This is the back piece of a tablet clamp on a robot's neck. Datum: x from the middle, y backward from the tablet's glass, z up from its lower edge.

- Tablets are up to 10 mm thick and weigh up to 0.6 kg.
- The neck's face lies at y = 21, with M4 threads at x = ±17, z = 19. A 20 mm bore opens in it at z = 23.
- A jaw bar under the tablet fills z = −7 to 3, wider than the neck. Its back face is at y = 18.5, with M3 threads at x = ±26, z = −4.
- A steel strip, 26 × 2 mm, slides up and down with its back at y = 16. It has a slot along its middle. An M5 carriage bolt with a 5 mm square neck locks it at z = 108, with the nut behind.
- Two foam pads, 12 mm wide and 50 high, stand at x = ±21.3, z = 70, on a surface at y = 18.5.
- A hand may push with 12 N at the top edge of the tallest tablet, z = 259.
- 800 a year.

Guides, seats and screw holes all face the tablet, so one ABS moulding with a straight pull can hold them, with 1 degree of draft on its sides.

It is a shallow channel, 60 mm wide and 125 high, open to the front and below. Floor and walls are 2.5 mm thick. The walls stop at y = 10.5, behind the thickest tablet. A push of 12 N acts 240 mm above the neck's screws: 2,880 N mm on about 137 mm³ gives 21 MPa, about half of what ABS bears.

The strip slides on two thin rails at x = ±8, and two taller guides leave it 0.4 mm on each side. A boss at z = 108 backs it where the bolt clamps, so the floor is not bent. The boss's 7.6 mm hole clears the bolt's square neck.

Below z = 3.7 the side walls are cut away, and the wide jaw lies flat on the floor. A notch in the top wall lets the strip out. There is also a 12 mm hole at z = 23, over the neck's bore; no lead runs through it.

The part in CadQuery (millimetres):

```python
"""Holder."""

import cadquery as cq

CAP_SCREW_X = 17
CAP_SCREW_Z = -4
HOLDER_W, HOLDER_H, HOLDER_Y, HOLDER_WALL, CAP_ON_HOLDER = 60, 118, (10.5, 21), 2.5, 23
JAW_Z = (-7, 3)
JAW_SCREW_X = 26
JAW_SCREW_Z = -4
GRIP_W = 26
GRIP_T = 2
GRIP_Y = 14
GRIP_BOLT_Z = 108
GRIP_BOSS_D = 11.6
SIDES = (-1, 1)
HOLDER_FLOOR = HOLDER_Y[1] - HOLDER_WALL
HOLDER_HOLES = [(side * CAP_SCREW_X, CAP_ON_HOLDER + CAP_SCREW_Z, 4.5) for side in SIDES] + [(side * JAW_SCREW_X, JAW_SCREW_Z, 3.4) for side in SIDES]
HOLDER_HOLES += [(0, GRIP_BOLT_Z, 7.6), (0, CAP_ON_HOLDER, 12)]


def holder_block(wall, back, below=0):
    """The holder's outline less a wall, drawn from its front to a depth with 1 degree of draft."""
    bottom, top = JAW_Z[0] - below, HOLDER_H - wall
    plan = (
        cq.Sketch()
        .push([(0, (bottom + top) / 2)])
        .rect(HOLDER_W - 2 * wall, top - bottom)
        .reset()
        .vertices(">Y")
        .fillet(10 - wall)
    )
    return cq.Workplane("XZ", origin=(0, HOLDER_Y[0], 0)).placeSketch(plan).extrude(HOLDER_Y[0] - back, taper=1)


def holder_notch(z, width, height, back):
    """Room for the jaw or for the grip."""
    return (
        cq.Workplane("XZ", origin=(0, HOLDER_Y[0], 0))
        .center(0, z + height / 2)
        .rect(width, height)
        .extrude(HOLDER_Y[0] - back, taper=1)
    )


holder = (
    holder_block(0, HOLDER_Y[1])
    .cut(holder_block(HOLDER_WALL, HOLDER_FLOOR, 5))
    .cut(holder_notch(JAW_Z[1] - 19.7, 2 * HOLDER_W, 20.4, HOLDER_FLOOR))
    .cut(holder_notch(HOLDER_H - 5, GRIP_W + 0.8, 10, GRIP_Y + GRIP_T))
)

for x, top in ((8, GRIP_Y + GRIP_T), (GRIP_W / 2 + 1.1, HOLDER_Y[0] + 1)):  # rails and guides of the grip
    length = HOLDER_H - 37.5
    for side in SIDES:
        rail = (
            cq.Workplane("XZ", origin=(0, HOLDER_FLOOR + 0.5, 0))
            .center(side * x, 36 + length / 2)
            .rect(1.5, length)
            .extrude(HOLDER_FLOOR + 0.5 - top, taper=0.7)
        )
        holder = holder.union(rail)

# the bolt clamps the grip on this boss
boss = cq.Solid.makeCone(
    GRIP_BOSS_D / 2,
    GRIP_BOSS_D / 2 + 0.1,
    HOLDER_FLOOR + 0.5 - GRIP_Y - GRIP_T,
    pnt=cq.Vector(0, GRIP_Y + GRIP_T, GRIP_BOLT_Z),
    dir=cq.Vector(0, 1, 0),
)
holder = holder.union(cq.Workplane(obj=boss))

for x, z, diameter in HOLDER_HOLES:
    hole = cq.Workplane("XZ", origin=(x, HOLDER_Y[1], z)).circle(diameter / 2).extrude(HOLDER_Y[1] - GRIP_Y)
    holder = holder.cut(hole)

result = holder
```
